Two identical pads pinch a glass photomask between its near and far edges, and I need one design for both: 600 a year.

Sizes in mm: the plate's edge at x = 0, plate toward +x, z = 0 at mid-thickness, y along the edge. The plate is 6.35 thick with 0.4 bevels. It enters sideways, from +y, and may arrive 1.5 too high or low. Only its edge and bevels may be touched, and the pad must centre it in height.

Behind the plate is a steel bar 3 thick, between x = -4.5 and -10, which ends at y = 3.5. An M2 x 10 pan-head screw enters it at x = -7.1, y = 0, and is the only fastener. A roller stands beyond y = -11.5. There is 4 free above and below the plate.

Closing force 20 N; across the faces 22 N. Surface 1e6 to 1e9 ohms a square, washed weekly.

Centring the plate without touching its faces calls for a wedge. The groove's flanks include 36 degrees and meet the plate at its bevel rims; the floor stands 0.6 clear, so a thin plate still wedges. Without friction, 20 N of closing force puts 20 / (2 sin 18°) = 32 N on each rim.

From 1.2 mm in, the lips flare at 45 degrees. At their tip, 2.7 mm in, they gather a plate 1.7 too high or low. Seen from above they slant back toward +y, the side the plate comes from. Contact is therefore about 5 mm long, at the pad's rear end.

The pad is milled from dissipative PEEK, 11 high; groove and slot are straight, so plain cutters reach them. The slot is 3.2 wide, and its floor on the steel's edge keeps the pad from turning on its single screw. The screw pulls one slot face against the steel, which sets the groove's height. The front end reaches 1.5 past the bar's end.

CAD program (build123d, mm):

```python
"""Pad."""

from math import radians, tan
from build123d import *

MASK_T = 6.35
MASK_BEVEL = 0.4
SHEET = 3  # thickness of the steel bar
SLOT = SHEET + 0.2
BAR_IN = 4.5
SCREW_L = 10
SCREW_HOLE, SCREW_SEAT, SCREW_OFF = 2.4, 4.4, 7.1  # the last from the mask's edge
ROLLER_D = 13
GRIP_H = 11
FLANK, FLARE = 18, 1.2  # so far in from the mask's edge the lips flare at 45 degrees, as a lead-in
FLOOR_CLEAR = 0.6
PAD_BACK = -7.5
PAD_FRONT = 5
PAD_DEPTH = 10.5
PAD_LIP, PAD_NIB, NIB_CLEAR, PAD_NOTCH, PAD_NOTCH_R = 3, 1.5, 0.2, 3.4, 1.3


def outline(*corners):
    """A face through corners (x, y) or (x, y, radius)."""
    with BuildSketch() as face:
        with BuildLine():
            Polyline([c[:2] for c in corners], close=True)
        make_face()
        for x, y, radius in (c for c in corners if len(c) == 3):
            fillet(face.vertices().sort_by_distance((x, y, 0))[0], radius)
    return face.sketch


def groove_half(over):
    """Half the groove's width, so far in from the mask's edge."""
    return MASK_T / 2 + (over - MASK_BEVEL) * tan(radians(FLANK))


def groove_side(clear, play=0):
    """Floor, flank and flare: (how far in from the mask's edge, half the width)."""
    knee = groove_half(FLARE) + play
    return [(-clear, groove_half(-clear) + play), (FLARE, knee), (PAD_LIP, knee + PAD_LIP - FLARE)]


def groove_section(edge, clear, play=0):
    """The groove, opening toward +x, for a mask whose edge lies at x = edge."""
    side = [(edge + over, half) for over, half in groove_side(clear, play)]
    return outline(*side[::-1], *[(x, -z) for x, z in side])


def cut_mounting(edge):
    """Slot and screw hole; the slot's floor bears on the steel and keeps the pad from turning."""
    with BuildPart() as room:
        with Locations((edge - BAR_IN, 0, -SHEET / 2)):
            Box(ROLLER_D, 2 * ROLLER_D, SLOT, align=(Align.MAX, Align.CENTER, Align.MIN))
        with Locations((edge - SCREW_OFF, 0, -GRIP_H / 2)):
            Cylinder(SCREW_HOLE / 2, 2 * GRIP_H)
            Cylinder(SCREW_SEAT / 2, 2 * (GRIP_H - SCREW_L))
    return room.part


def pad_outline():
    """The mask lies at x > 0; the lips slant away as a lead-in."""
    nib = PAD_FRONT - PAD_NIB
    return outline((-PAD_DEPTH, PAD_BACK, 8), (PAD_LIP + 0.5, PAD_BACK, 1), (-PAD_NOTCH, nib, PAD_NOTCH_R),
                   (-NIB_CLEAR, nib, 0.5), (-NIB_CLEAR, PAD_FRONT, 0.5), (-PAD_DEPTH, PAD_FRONT, 2.5))


with BuildPart() as pad:
    extrude(pad_outline(), GRIP_H / 2, both=True)
    with BuildSketch(Plane.XZ):
        add(groove_section(0, FLOOR_CLEAR))
    extrude(amount=PAD_BACK, both=True, mode=Mode.SUBTRACT)
    add(cut_mounting(0), mode=Mode.SUBTRACT)

result = pad.part
```
